A robot's hand lowers this piece onto a plastic tray, 97 x 130 x 8 mm and up to 0.5 kg, to locate its top. Take the pad's centre as datum, with the tray's 130 mm side along y. Above it are four spacers at x ±22, y ±56, with M4 button screws, heads 2.2 mm high, coming up from the tray's side. A stop hangs under the edge at x −52, on two M3 screws at x −47, y ±6, and takes a 60 N clamping force. Opposite, a moving finger closes to x 52.5. A light sensor above looks for the tray at x 0, y −54. Two per robot, 1600 a year.

Acetal does not mark the trays, and the pad is milled from 8 mm plate.

It is 104 mm wide, so the finger passes its edge by 0.5 mm. A nest 2.5 mm deep and 134 mm long is milled right across. It leaves a 6 mm keeper at each end, and the tray has 2 mm of play to each of them. The width stays open because stop and finger locate the tray that way.

The M4 heads sit in Ø8 counterbores, 2.5 mm below the nest's face, so they stay 0.3 mm clear of the tray and bear on 3 mm of plastic. The stop's screws pass through the 5.5 mm left under the nest. A Ø8 hole lets the sensor see the tray.

The model, in FreeCAD:

```python
"""Tray pad. x and y run from its centre; z = 0 lies 32 mm above its upper face, and the nest opens downward."""

import FreeCAD as App
import Part
from FreeCAD import Vector

CLEAR = {3: 3.4, 4: 4.5, 5: 5.5, 6: 6.6, 8: 9}

HAND_PLATE, HAND_SPACER = (60, 310, 5), (8, 4.5, 11)
TRAY_PAD = (104, 146, 8)
TRAY_PAD_R = 20
PAD_Z = -2 * (HAND_PLATE[2] + HAND_SPACER[2]) - TRAY_PAD[2]
NEST_LENGTH, NEST_DEPTH = 134, 2.5
LIP_THICK = 3
LIP_GAP = 8.5
NEST_Z = PAD_Z + NEST_DEPTH
JAW_Z = NEST_Z - LIP_GAP - LIP_THICK
PAD_BOLTS = [(x, y) for x in (-22, 22) for y in (-56, 56)]
PAD_BOLT_D, PAD_BOLT_GRIP = 4, 30
TRAY_STOP, TRAY_STOP_FACE = (10, 22, NEST_Z - JAW_Z), Vector(-42, 0, JAW_Z)  # thickness, width, height
TRAY_STOP_BOLTS = [(TRAY_STOP_FACE.x - TRAY_STOP[0] / 2, y) for y in (-6, 6)]
TRAY_STOP_BOLT_D, TRAY_STOP_BOLT_GRIP = 3, TRAY_PAD[2] - NEST_DEPTH
SENSOR_SPOT = (0, -54)
SENSOR_EYE = 8


def rod(spot, d, z0, z1):
    return Part.makeCylinder(d / 2, z1 - z0, Vector(spot[0], spot[1], z0))


def centred(w, h, z0, z1):
    return Part.makeBox(w, h, z1 - z0, Vector(-w / 2, -h / 2, z0))


part = centred(TRAY_PAD[0], TRAY_PAD[1], PAD_Z, PAD_Z + TRAY_PAD[2])
corners = [e for e in part.Edges if e.BoundBox.ZLength > TRAY_PAD[2] / 2]
part = part.makeFillet(TRAY_PAD_R, corners)
part = part.cut(centred(2 * TRAY_PAD[0], NEST_LENGTH, PAD_Z, NEST_Z))

# The heads of the pad's screws sink into its lower side.
seat_z = -HAND_PLATE[2] - PAD_BOLT_GRIP
for spot in PAD_BOLTS:
    part = part.cut(rod(spot, CLEAR[PAD_BOLT_D], seat_z, -HAND_PLATE[2]))
    part = part.cut(rod(spot, 2 * PAD_BOLT_D, seat_z - 10, seat_z))

stop_z = TRAY_STOP_FACE.z + TRAY_STOP[2]
for spot in TRAY_STOP_BOLTS:
    part = part.cut(rod(spot, CLEAR[TRAY_STOP_BOLT_D], stop_z, stop_z + TRAY_STOP_BOLT_GRIP))

part = part.cut(rod(SENSOR_SPOT, SENSOR_EYE, PAD_Z, PAD_Z + TRAY_PAD[2]))

result = part
Part.show(result)
```
